At the elbow of a desktop robot arm, one axle carries the forearm and turns with it in two ball bearings. Datum: the arm's middle plane, positions along the axle, right negative.

- End bearings, bore 8 mm: inner rings from 16.5 to 22.5 on each side. A screw at each end must clamp its ring.
- Forearm sides, 3 mm thick with 8 mm bores: −12 to −9 and 9 to 12.
- A small bearing for a levelling lever, bore 8 mm: 4.2 to 7.7.
- Loose sleeves fill the other gaps outside the axle's own shoulders.

The forearm's right side can load the axle with 212 N across, when a drive stalls. Parts are stacked on from both ends. The elbow should run for years without care, in dry indoor air. 600 a year.

The stack needs two shoulders: one at −9 for the right forearm side and one at 4.2 for the lever's bearing. A 10 mm collar between them gives both. It is the bright bar's own surface, so only the ends and one short step are turned, the ends to 7.98 mm for a sliding fit in the 8 mm bores.

The step is at the lever's bearing, where the collar's last 0.5 mm, from 3.7 to 4.2, is turned down to 9 mm. That bearing is 12 mm outside and its inner ring only about 9.3 mm, so the full collar would reach some 0.35 mm past the ring all round, over the edge of the shield, and only the shield's shallow recess would keep the two from rubbing. The loose sleeve on the bearing's other side, from 7.7 to 9, is 10 mm outside and would do the same, so its designer is asked to make it 9 mm too.

Stainless 303 cuts freely and needs no coating that would change the fits.

Each end is tapped M5, 10 mm deep, and stops at 21.9. That is 0.6 mm inside the bearing's ring, so the screw's head clamps the ring and the stack and not the axle's end. The screws go in with thread-locker and are tightened to only 1.5 N·m, about 1.5 kN. Inside the small ring's chamfer, the 9 mm step and sleeve bear on some 8 mm², which makes about 180 MPa; an M5's usual 5 N·m would make some 610 MPa and crush the aluminium sleeve, which yields at about 275.

The stalled drive's 212 N acts 9 mm from the right bearing's middle. That bends the axle with 212 × 30/39 × 9 = 1,470 N·mm, about 29 MPa in the 8 mm journal. The tapped hole hardly changes this, as the moment falls toward the end.

CAD program (build123d, mm):

```python
"""Elbow axle."""

from build123d import *

DOWN = (Align.CENTER, Align.CENTER, Align.MAX)
LINK_T = 3
M5 = 5
LEAD = 0.3  # lead-in chamfer
SLIP = 0.02  # a journal is this much under its bore
ROCKER_BEARING = (8, 12, 3.5, 13.6, 0.8)  # MF128ZZ
ELBOW_BEARING = (8, 19, 6, 0, 0)  # 698ZZ
FORE_IN = 9
FORE_OUT = FORE_IN + LINK_T
SIDE_GAP = 0.5
UPPER_IN = FORE_OUT + SIDE_GAP
UPPER_OUT = UPPER_IN + LINK_T
SHIM_T = 1
LEVEL_ROD_Y = 4  # the left face of both levelling rods
ROCKER_Y = LEVEL_ROD_Y + SHIM_T  # its right face
HOUSING_H = 7
END_PLAY = 0.6  # an axle ends this far inside its bearing, so that the screw clamps the ring
ELBOW_AXLE_HALF = UPPER_OUT + HOUSING_H - END_PLAY
COLLAR_D, ELBOW_TAP = 10, 10
COLLAR_STEP_D, COLLAR_STEP_L = 9, 0.5  # the collar's end bears on the rocker bearing's inner ring and clears its shield
ROCKER_SEAT_Y = ROCKER_Y - ROCKER_BEARING[4]


def rounded(corners):
    """A face through (x, y, radius) corners."""
    with BuildSketch() as face:
        points = [c[:2] for c in corners]
        turning = sum(a[0] * b[1] - b[0] * a[1] for a, b in zip(points, points[1:] + points[:1]))
        Polygon(*(points if turning > 0 else points[::-1]), align=None)
        for x, y, r in corners:
            if r:
                fillet(face.vertices().sort_by_distance((x, y, 0))[0], r)
    return face.sketch


def turned(profile):
    """Revolves (radius, z) corners about Z."""
    with BuildSketch(Plane.XZ) as section:
        add(rounded([(r, z, 0) for r, z in profile]))
    revolve(section.sketch, Axis.Z)


def axle_profile(half, journal_d, collar_d, collar_from, collar_to, step_d, step_l):
    j, c, s = (journal_d - SLIP) / 2, collar_d / 2, step_d / 2
    return [(j - LEAD, -half), (j, LEAD - half), (j, collar_from), (c, collar_from), (c, collar_to - step_l), (s, collar_to - step_l), (s, collar_to), (j, collar_to),
            (j, half - LEAD), (j - LEAD, half)]


ELBOW_AXLE = axle_profile(ELBOW_AXLE_HALF, ELBOW_BEARING[0], COLLAR_D, -FORE_IN, ROCKER_SEAT_Y, COLLAR_STEP_D, COLLAR_STEP_L)
profile = ELBOW_AXLE
thread = M5
deep = ELBOW_TAP

half = profile[-1][1]
with BuildPart() as axle:
    turned([(0, -half), *profile, (0, half)])
    with Locations(Location((0, 0, half)), Location((0, 0, -half), (180, 0, 0))):
        Cylinder(thread / 2, deep, align=DOWN, mode=Mode.SUBTRACT)

result = axle.part
```
